A fast turret turns in one crossed roller bearing. This part holds the bearing's outer ring and joins it to the frame and the motor housing. Datum: turret axis, z = 0 on the frame's ledge.

- Bearing: outside diameter 90, from z -3 to 10; the narrowest ring is 12.9 wide. It must have no play while everything warms by 20 K.
- A clamp ring, 109 across, holds the bearing from below with eight M3 screws on a 100 circle.
- Frame: M5 screws at (±69.5, ±34.3) and (±34.3, ±69.5), 4 mm dowels at (66.8, 27.5) and (-66.8, -27.5). Its walls stand at x ±77.5 and y 77.5, and 86.6 from the axis on the diagonals between them.
- Motor housing: bore 112, end face at z 0, four M4 screws from 22.5° and a 4 mm dowel at 267.5° on a 123.5 circle.
- The rotor has a 79 mm neck, and a disc above z 16.
- A rail is screwed on top with M3 at (±27.5, -66.8).
- Grease must reach the ring's middle groove from the -y side.
- Tilting load 6.3 N m; 120 a year.

The bearing decides the material. Over 90 mm, an aluminium seat would open by about 0.02 in a rise of 20 K; C45 steel expands with the ring.

The plate is turned, with bearing seat and housing spigot in one chucking so that rotor and motor share an axis. The seat is 12.8 deep, 0.1 less than the narrowest ring, so the clamp always bears on the bearing before it can bottom. A 5 mm lip with an 80 mm bore backs the ring and leaves 0.5 round the rotor's neck.

The flange is 15 thick, which leaves 1 mm under the rotor's disc. Its diameter is 170, with milled flats 152 apart to pass between the frame's walls. Screw heads are sunk below its top. The spigot is 111.92 across, so it slides into the housing with 0.08 of play.

A hole drilled from the front flat meets the ring's groove at mid-height, with an M4 thread for the nipple.

The part in FreeCAD (millimetres):

```python
"""Round plate. Its z = 0 is its lower face, 2.8 below the frame's ledge; the heights named below count from 75 under that ledge."""

import math
import FreeCAD as App
import Part
from FreeCAD import Vector

HEADS = 8  # on the turret
STEP = 360 / HEADS
HEAD_ANGLE = STEP / 2
PICK_UP = 90  # the turret's pick-up station, from the frame's x axis
MOTOR_ANGLE = PICK_UP - HEAD_ANGLE  # the motor housing's turn from the frame's x axis
PITCH = {2: 0.4, 2.5: 0.45, 3: 0.5, 4: 0.7, 5: 0.8, 6: 1, 12: 1.5, 16: 1.5, 18: 1.5}
CLEARANCE = {2: 2.4, 2.5: 2.9, 3: 3.4, 4: 4.5, 5: 5.5, 6: 6.6}
COUNTERBORE = {3: 6.2, 4: 7.5, 5: 9.5}
SINK = {3: 3.2, 4: 4.2, 5: 5.5}
POINT = 0.3  # height of a drill's point over its diameter
LEAD = 0.5  # lead-in of seats and spigots
MOUTH = 0.3  # lead-in of reamed holes
PILOT_PLAY = 0.04
SLIP = 0.02
DOWEL = 4
LEDGE_Z = 75
PLATE_R, PLATE_FLAT, PLATE_Z = 85, 76, 90
PLATE_BOLT = (69.5, 34.3)
PLATE_PIN = (66.8, 27.5)
BEARING_OD = 90
BEARING_B = 13
BEARING_Z = 72
BEARING_TOP = BEARING_Z + BEARING_B
BEARING_MID = BEARING_Z + BEARING_B / 2
OUTER_NIP = 0.2
GREASE_X, GREASE_WAY = 6, 31.7  # drilled from the plate's front flat to the outer ring's groove
LIP_R = 40
RING_BOLT_R = 50
RING_BOLTS = 8
CAN_NECK_R = 56
TIE_R, TIE_ANGLE, TIES = 61.75, 45, 4
CAN_DOWEL_ANGLE = 200
Y = Vector(0, 1, 0)
Z = Vector(0, 0, 1)


def polar(radius, angle, z=0):
    return Vector(radius * math.cos(math.radians(angle)), radius * math.sin(math.radians(angle)), z)


def circle_of(radius, count, z, start=0):
    return [polar(radius, start + 360 * k / count, z) for k in range(count)]


def facing(way, *points):
    """Places on a face that looks along way."""
    return [App.Placement(point, App.Rotation(Z, way)) for point in points]


def four_ways(x, y, z):
    return [Vector(i * x, j * y, z) for i in (1, -1) for j in (1, -1)]


def outline(*corners):
    """Corners (r, z), or (r, z, c) with a chamfer of c, as a list of points."""
    points = []
    for before, (r, z, *size), after in zip(corners[-1:] + corners[:-1], corners, corners[1:] + corners[:1]):
        for other in (before, after) if size else ():
            length = math.hypot(other[0] - r, other[1] - z)
            points.append((r + (other[0] - r) * size[0] / length, z + (other[1] - z) * size[0] / length))
        points += [] if size else [(r, z)]
    return points


def above(level, points):
    return [(r, z - level) for r, z in points]


def turned(points):
    """The solid of revolution about the z axis of a half section's (r, z) points."""
    corners = [Vector(r, 0, z) for r, z in points]
    section = Part.Face(Part.makePolygon(corners + corners[:1]))
    return section.revolve(Vector(0, 0, 0), Z, 360)


def cutter(*wall):
    """A round hole that goes down from z = 0; wall: its (diameter, depth) corners."""
    points = [(0, 0)] + [(d / 2, -depth) for d, depth in wall]
    if wall[-1][0]:
        points.append((0, -wall[-1][1]))
    return turned(points)


def reamed(d, depth):
    return cutter((d + 2 * MOUTH, 0), (d, MOUTH), (d, depth), (0, depth + POINT * d))


def reamed_through(d, depth):
    return cutter((d + 2 * MOUTH, 0), (d, MOUTH), (d, depth))


def tapped(d, depth, core_depth=None):
    core, end = d - PITCH[d], core_depth or depth + 2 * PITCH[d]
    return cutter((d, 0), (d, depth), (core, depth), (core, end), (0, end + POINT * core))


def counterbored(d, depth):
    return cutter((COUNTERBORE[d], 0), (COUNTERBORE[d], SINK[d]), (CLEARANCE[d], SINK[d]), (CLEARANCE[d], depth))


def sink(part, hole, places):
    """Cuts that hole at each place of the part."""
    return part.cut([hole.transformed(place.toMatrix()) for place in places])


PLATE_FOOT = BEARING_Z + OUTER_NIP
PLATE_PROFILE = above(PLATE_FOOT, outline(
    (BEARING_OD / 2, PLATE_FOOT, LEAD), (CAN_NECK_R - PILOT_PLAY, PLATE_FOOT, LEAD), (CAN_NECK_R - PILOT_PLAY, LEDGE_Z), (PLATE_R, LEDGE_Z, LEAD),
    (PLATE_R, PLATE_Z, LEAD), (LIP_R, PLATE_Z, LEAD), (LIP_R, BEARING_TOP), (BEARING_OD / 2, BEARING_TOP)))


def plate_bolts(z):
    return four_ways(*PLATE_BOLT, z) + four_ways(*PLATE_BOLT[::-1], z)


top, under = PLATE_Z - PLATE_FOOT, LEDGE_Z - PLATE_FOOT
plate = turned(PLATE_PROFILE)
plate = plate.common(Part.makeBox(2 * PLATE_FLAT, 2 * PLATE_FLAT, top, Vector(-PLATE_FLAT, -PLATE_FLAT, 0)))
plate = sink(plate, counterbored(5, top - under), facing(Z, *plate_bolts(top)))
plate = sink(plate, reamed_through(DOWEL + SLIP, top - under), facing(Z, *four_ways(*PLATE_PIN, top)))
plate = sink(plate, tapped(3, 7), facing(Z, *four_ways(*PLATE_PIN[::-1], top)))
plate = sink(plate, tapped(3, 7), facing(-Z, *circle_of(RING_BOLT_R, RING_BOLTS, 0)))
plate = sink(plate, tapped(4, 7.5), facing(-Z, *circle_of(TIE_R, TIES, under, MOTOR_ANGLE + TIE_ANGLE)))
plate = sink(plate, reamed(DOWEL + SLIP, 7), facing(-Z, polar(TIE_R, MOTOR_ANGLE + CAN_DOWEL_ANGLE, under)))
plate = sink(plate, tapped(4, 6, GREASE_WAY), facing(-Y, Vector(GREASE_X, -PLATE_FLAT, BEARING_MID - PLATE_FOOT)))

result = plate.removeSplitter()
Part.show(result)
```
